Seven steel plates split the arc in each chute of a motor breaker. A cheek on either side carries them. Heights are from the chamber floor, lengths from the chute's mouth.

- The plates are 0.6 mm thick. Their middles lie at 1.7 mm and then every 1.35 mm up to 9.8 mm.
- Each plate has a tab on its side, from 5 to 11 mm along, that stands out 1.0 mm.
- The plates must stay insulated from each other. The stack must hold together while it is handled into the breaker.
- The cheek stands on a metal strip whose top is at 0.6 mm, and a contact strip lies over it at 11.0 mm.
- The chamber wall is 1.15 mm from the plates' sides at the floor. The pocket is 14.2 mm long.
- Arcs burn beside it for milliseconds, so it must not keep burning.
- One design for left and right, at both ends: twelve per breaker, 6,000,000 a year.

Neighbouring plates differ by the voltage of one short arc, so whatever spaces them must insulate. I mould the cheek in flame-retardant polyamide 6 with 30% glass, which goes out once the arc has gone.

It is a flat plate of 14 x 10.4 x 1.0 mm. The height fills the space between the lower strip and the contact, so the stack cannot lift. The length leaves 0.2 mm in the pocket, and the thickness leaves 0.15 mm to the wall at the floor.

Seven slots take the plates' tabs. Each is 6 mm long and 0.57 mm high for a 0.6 mm plate, and that 0.03 mm of grip keeps the stack together until the pocket holds it. Bars of 0.78 mm remain between the slots.

The slots go right through. The tabs then end flush with the outer face, and the mould opens along the slots without slides. With no front or back, the same piece fits on the left and on the right.

The part in OpenSCAD (millimetres):

```openscad
// Chute cheek, drawn at the breaker's own heights and lengths:
// the chamber floor is at z = 6.2 and the chute's mouth at y = 20.2.

$fn = 96;

floor_z = 6.2;
contact_z = 17.2;
chute_y = [20.2, 34.2];
chute_w = 11.4;
cheek_x = 4.7;
splitter_z = 7.9;
splitter_pitch = 1.35;
splitters = 7;
splitter_t = 0.6;
splitter_tab = [25.2, 31.2];
runner_t = 0.6;
eps = 0.01;

cheek_t = chute_w / 2 - cheek_x;
slot_t = splitter_t - 0.03;

module cheek() {
    difference() {
        translate([0, chute_y[0], floor_z + runner_t])
            cube([cheek_t, chute_y[1] - chute_y[0], contact_z - floor_z - runner_t]);

        for (k = [0 : splitters - 1])
            translate([-eps, splitter_tab[0], splitter_z + k * splitter_pitch - slot_t / 2])
                cube([cheek_t + 2 * eps, splitter_tab[1] - splitter_tab[0], slot_t]);
    }
}

cheek();
```
